In front of each hand-served shelf, a plate closes the frame's edge and holds up a ledge on which an operator may rest a 6 kg pod. Heights are from the shelf's top. Behind the plate runs a 30 mm slotted member, from 0 to 30 mm, with its 8 mm slot at 15 mm. The ledge is a folded strip: its upright leg spans 32 to 57 mm and has M4 nuts at 41 mm, in the middle and 190 mm to each side, and its top reaches 68 mm inward. The bay is 420 mm wide between posts, and in the lowest bay a guard ends 7 mm below the shelf. Six per rack, 240 a year.

The plate is a flat strip, so it is laser-cut from 1.9 mm steel and powder coated, with no bend. It measures 418 x 59 mm: 1 mm free at each post, and from 5 mm below the shelf, clear of the guard by 2 mm, to 54 mm above.

A pod resting on the ledge's far edge loads the plate with 59 N x 68 mm = 4,000 N mm where it leaves the member. Over 418 mm of 1.9 mm sheet that is about 16 MPa, so the thickness is ample.

Six M5 screws at ±35, ±115 and ±160 mm go into the member's slot, where nuts can be placed freely. Three M4 holes match the ledge's nuts. Ledge and plate are joined first and mounted as one, with every screw reached from the front.

CAD program (FreeCAD, mm):

```python
"""Fascia."""

import FreeCAD as App
import Part
from FreeCAD import Vector

GAUGE_14 = 1.9
CLEAR = {3: 3.4, 4: 4.5, 5: 5.5, 6: 6.6, 8: 9, 16: 17}
P = 30
W = 1350
SHAFT_W = 390
BAY_W = W / 2 - SHAFT_W / 2 - 2 * P
STRIP_H = 57
STRIP_SCREWS = (-190, 0, 190)
STRIP_SCREW_Z = 41
FASCIA_SCREWS = [s * x for s in (-1, 1) for x in (35, 115, 160)]


def circles(points, d):
    return [Part.makeCylinder(d / 2, GAUGE_14 + 2, Vector(x, y, -1)) for x, y in points]


def window(x, y, w, h, r=2):
    box = Part.makeBox(w, h, GAUGE_14, Vector(x - w / 2, y - h / 2, 0))
    corners = [e for e in box.Edges if e.BoundBox.ZLength > GAUGE_14 / 2]
    return box.makeFillet(r, corners)


fascia = window(0, STRIP_H / 2 - 4, BAY_W - 2, STRIP_H + 2, 2)
holes = circles([(x, P / 2) for x in FASCIA_SCREWS], CLEAR[5])
holes += circles([(x, STRIP_SCREW_Z) for x in STRIP_SCREWS], CLEAR[4])
fascia = fascia.cut(holes)

result = fascia
Part.show(result)
```
